We need a bracket that ties a caster to the foot of a frame leg. The leg is a 45 mm square aluminium tube, cut square, and it stands centred on the caster's top plate. One bracket goes on its front face and one on its rear face.

Take the plate's top as datum. Two M6 bolts cross the tube from front to rear on its centreline, 30 and 60 mm up. The plate is 3 mm thick and 102 x 66 mm, the long side running front to rear, with 6.6 mm holes at 80 x 44 mm.

The leg leans 23° from upright. The wheel can push straight up with 200 N, and its axle lies 92 mm below the plate along the leg. The machine is pushed about on a dusty hall floor. Four brackets are needed a year.

The tube's end carries the thrust along the leg; the brackets stop the caster from tipping. Across the leg the wheel pushes 200 × sin 23° = 78 N, which makes 7.2 N m at the plate. Between one bracket's screws and the tube's far edge, 62.5 mm away, that is 115 N.

I fold the bracket from 3 mm S235. At the bend, 115 N × 14.5 mm / 48 mm³ = 35 MPa. Four pieces don't pay for a press tool, so they are laser-cut, bent once and zinc plated against rust.

The upright is 32 mm wide and 80 mm tall, with 6.6 mm holes at 30 and 60 mm. The foot has to reach screws 44 mm apart, so it widens to 66 mm. These ears start 8 mm from the tube, beyond the bend's 6 mm outer radius, and the fold stays a plain 32 mm wide.

CAD program (build123d, mm):

```python
"""Leg bracket."""

from collections import namedtuple
from build123d import *

TUBE = 45
RIGID_PITCH = 80
CASTER_PITCH_Y = 44
BRACKET_T, BRACKET_W, BRACKET_LEG, BRACKET_FOOT, BRACKET_HOLES = 3, 32, 80, 27, (30, 60)
CASTER_PLATE_W = 66
Y = Vector(0, 1, 0)
Z = Vector(0, 0, 1)
CUT, STAND = Mode.SUBTRACT, (Align.CENTER, Align.CENTER, Align.MIN)
PITCH = {2: 0.4, 3: 0.5, 4: 0.7, 5: 0.8, 6: 1, 8: 1.25}
CLEAR = {2: 2.4, 3: 3.4, 4: 4.5, 5: 5.5, 6: 6.6}
LEAD_IN = 0.3
Holes = namedtuple("Holes", "at way d depth kind through sink", defaults=("drill", True, 0))


def both(v):
    return -v, v


def grid(us, vs):
    return [(u, v) for u in us for v in vs]


def on_y(y, points):
    return [(u, y, v) for u, v in points]


def on_z(z, points):
    return [(u, v, z) for u, v in points]


def seat(at, axis, x=None):
    """The place at a point with its z along an axis."""
    return Location(Plane(origin=at, z_dir=axis, x_dir=x))


def rod(d, at, way, length, mode=Mode.ADD):
    with Locations(*[seat(p, way) for p in (at if isinstance(at, list) else [at])]):
        Cylinder(d / 2, length, align=STAND, mode=mode)


def cut(*patterns):
    """Makes each pattern of holes in the piece that is being built."""
    for h in patterns:
        rod(h.d, h.at, h.way, h.depth, CUT)
        if h.kind == "tap" and not h.through:
            rod(h.d - PITCH[h.d], h.at, h.way, h.depth + 3 * PITCH[h.d], CUT)
        if mouth := h.sink or (h.d + 2 * LEAD_IN) * (h.kind in ("ream", "bore")):
            with Locations(*[seat(p, h.way) for p in h.at]):
                Cone(mouth / 2, h.d / 2 - 0.1, (mouth - h.d) / 2 + 0.1, align=STAND, mode=CUT)


def slab(plane, u, v, r=0):
    """A rectangle from u[0] to u[1] and v[0] to v[1] on a plane, with corners of radius r."""
    with BuildSketch(plane) as sketch:
        with Locations(((u[0] + u[1]) / 2, (v[0] + v[1]) / 2)):
            Rectangle(abs(u[1] - u[0]), abs(v[1] - v[0]))
        if r:
            fillet(sketch.vertices(), r)
    return sketch.sketch


def outline(plane, corners):
    """A polygon on a plane; a corner (u, v, r) is rounded."""
    with BuildSketch(plane) as sketch:
        Polygon(*[c[:2] for c in corners], align=None)
        for u, v, r in [c for c in corners if len(c) == 3]:
            fillet(sketch.vertices().sort_by_distance((u, v, 0))[0], r)
    return sketch.sketch


def bent_angle(t, leg, foot):
    """The section of an angle bent at a radius of one thickness: the leg stands along z, the foot lies along y."""
    return outline(Plane.YZ, [(0, 0, 2 * t), (foot, 0), (foot, t), (t, t, t), (t, leg), (0, leg)])


BRACKET_EAR = 8
LEG_BRACKET_HOLES = [Holes(on_y(0, [(0, z) for z in BRACKET_HOLES]), Y, CLEAR[6], BRACKET_T),
                     Holes(on_z(0, grid(both(CASTER_PITCH_Y / 2), [(RIGID_PITCH - TUBE) / 2])), Z, CLEAR[6], BRACKET_T)]

with BuildPart() as bracket:
    extrude(bent_angle(BRACKET_T, BRACKET_LEG, BRACKET_FOOT), BRACKET_W / 2, both=True)
    extrude(slab(Plane.XY, both(CASTER_PLATE_W / 2), (BRACKET_EAR, BRACKET_FOOT), 2), BRACKET_T, dir=Z)
    cut(*LEG_BRACKET_HOLES)

result = bracket.part
```
